When a window robot's corner passes the edge of the glass, a sprung plunger drops 1.8 mm, and this part must carry that movement sideways to a small switch and stop the plunger there. Measured in mm from a shoulder on the plunger, whose end above it is a 2.58 square, 4.1 long, with its corners pointing at the switch, and then has a groove for a clip: the switch's button is 1.6 across, stands 11 to the side and ends 1.4 up, and its flat case ends 0.5 up and begins 8.1 from the axis. The plunger rides on an arm that swings 8 degrees each way about a point 20 from the plunger, beyond the switch, while the switch stands still. The spring pushes with 2.2 N at the end; the button takes 0.74 N. 200,000 a year.

The plate's underside sets when the switch works. At 2.3 mm above the shoulder it leaves 0.9 mm to the button and 1.8 mm to the case. The plunger therefore drops 1.8 mm, presses the button flush and lands on the case, which is its stop.

As the arm swings, the plate's end moves sideways over the button by 9 x sin 8° = 1.25 mm. With half the button that makes 2.05 mm, and the plate is 2.8 mm wide to each side of its middle, so it never misses.

A hub fills the height down to the shoulder. Its 2.5 mm square hole is snug on the plunger's square, so the plate can't turn; the clip above keeps it on. The arm is 1.8 mm thick: 2.2 N on the case's edge stresses it by only a few MPa. Acetal slides on the button as the arm swings, and injection moulding gives hub and arm together.

The part in OpenSCAD (millimetres):

```openscad
// Top plate, on the plunger's axis with the switch toward -x. z = 0 is the glass; the plunger's shoulder is at z = 25.6 before it drops.

$fn = 96;

DRAFT = 0.75;
BOARD_T = 1.6;
ARM_L = 20;
DROP = 1.8;
SPIGOT = 2.5;
GUIDE_Z = 23;
CORNER_BOARD_Z = 18;
SWITCH_H = 6.5;
SWITCH_Z = CORNER_BOARD_Z + BOARD_T;
DROP_SWITCH_X = 9;
FLAG_Z = SWITCH_Z + SWITCH_H + DROP;  // the top plate presses the button flush, and lands on the switch's case
FLAG_T = 1.8;
FLAG_HUB_Z = GUIDE_Z + DROP + 0.8;
CLIP_Z = FLAG_Z + FLAG_T;
PLATE_W = 5.6;
eps = 0.01;

module diamond(side) {
    rotate(45) square(side, center = true);
}

// Stands on z = 0 and narrows upward by the draft.
module post(height, d, draft = DRAFT) {
    cylinder(h = height, r1 = d / 2, r2 = d / 2 - height * tan(draft));
}

reach = ARM_L - DROP_SWITCH_X;

difference() {
    translate([0, 0, FLAG_Z]) {
        hull()
            for (x = [-reach, 0])
                translate([x, 0, 0]) cylinder(h = FLAG_T, r = PLATE_W / 2);
        mirror([0, 0, 1]) post(FLAG_Z - FLAG_HUB_Z, PLATE_W);
    }
    translate([0, 0, FLAG_HUB_Z - eps])
        linear_extrude(CLIP_Z - FLAG_HUB_Z + 2 * eps) diamond(SPIGOT);
}
```
